A robot's forearm is a carbon tube, 28 mm outside and 25 mm inside, with a soft ball at its far end. We need the joint between this tube and the flat metal bar at the elbow.

Datum is the bar's flat face, with the tube's axis square to it. The bar is 8 mm thick and has two countersunk holes for M4 × 16 screws, 8 mm either side of the axis, on a line parallel to the elbow's hinge. The tube's end should stand 8 mm from the bar. The ball's centre lies 210 mm from the bar.

At its peak the elbow pushes the ball sideways with 34 N, square to the line of screws, which makes 7.2 N m at the bar. Use is indoors and dry. The tube is never taken out again. Quantity: 100 a year.

Carbon tube dislikes screws and clamps, and this one stays in for good, so I bond it. The socket is a cup turned from 6061 bar, 32 mm in diameter and 34 mm long.

Its bore of 28.2 mm leaves 0.1 mm of glue all round. The tube goes 26 mm deep, nearly its own diameter, so the 7.2 N m becomes a pair of side forces of roughly 400 N spread over the bond. The wall round it is 1.9 mm, and chamfers at the mouth lead the tube in.

The base is 8 mm thick. That sets the tube's end where it belongs, and gives the M4 × 16 screws 8 mm of thread, two diameters, after the 8 mm bar. When the forearm is pushed, the socket heels over its edge, 16 mm from the screws: 7.2/0.016 = 450 N, or 225 N for each screw. The base also has an 8 mm hole on the axis.

CAD program (build123d, mm):

```python
"""Forearm socket."""

from build123d import *

LEAD_IN = 0.4
THREAD_PITCH = {2: 0.4, 2.5: 0.45, 3: 0.5, 4: 0.7, 5: 0.8, 6: 1, 8: 1.25}
TUBE_D = 28
SOCKET = 34
Z = Vector(0, 0, 1)
CUT = Mode.SUBTRACT
STANDING = (Align.CENTER, Align.CENTER, Align.MIN)


def outline(*corners):
    """A polygon; a corner's third number is its radius."""
    with BuildSketch() as sketch:
        points = [c[:2] for c in corners]
        clockwise = sum(a[0] * b[1] - a[1] * b[0] for a, b in zip(points, points[1:] + points[:1])) < 0
        Polygon(*(points[::-1] if clockwise else points), align=None)
        for x, y, radius in (c for c in corners if len(c) > 2):
            fillet(sketch.vertices().sort_by_distance((x, y, 0))[0], radius)
    return sketch.sketch


def boss(at, along, d, length, mode=Mode.ADD):
    with Locations(Plane(Vector(at), z_dir=along)):
        Cylinder(d / 2, length, align=STANDING, mode=mode)


def hole(at, along, d, depth):
    boss(at, along, d, depth, CUT)


def tapped(at, along, size, depth, blind=True):
    hole(at, along, size, depth)
    if blind:
        hole(at, along, size - THREAD_PITCH[size], depth + 3 * THREAD_PITCH[size])


def turned(*corners, mode=Mode.ADD):
    """Revolves a section about z. A corner is (diameter, z), or (diameter, z, chamfer)."""
    with BuildSketch(Plane.XZ) as section:
        add(outline(*[(c[0] / 2, c[1]) for c in corners]))
        for d, z, length in (c for c in corners if len(c) > 2):
            chamfer(section.vertices().sort_by_distance((d / 2, z, 0))[0], length)
    revolve(section.sketch, Axis.Z, mode=mode)


SOCKET_FLOOR = 8

with BuildPart() as part:
    turned((8, 0), (TUBE_D + 4, 0), (TUBE_D + 4, SOCKET, LEAD_IN), (TUBE_D + 0.2, SOCKET, LEAD_IN), (TUBE_D + 0.2, SOCKET_FLOOR), (8, SOCKET_FLOOR))
    for x in (-8, 8):
        tapped((x, 0, 0), Z, 4, SOCKET_FLOOR, blind=False)

result = part.part
```
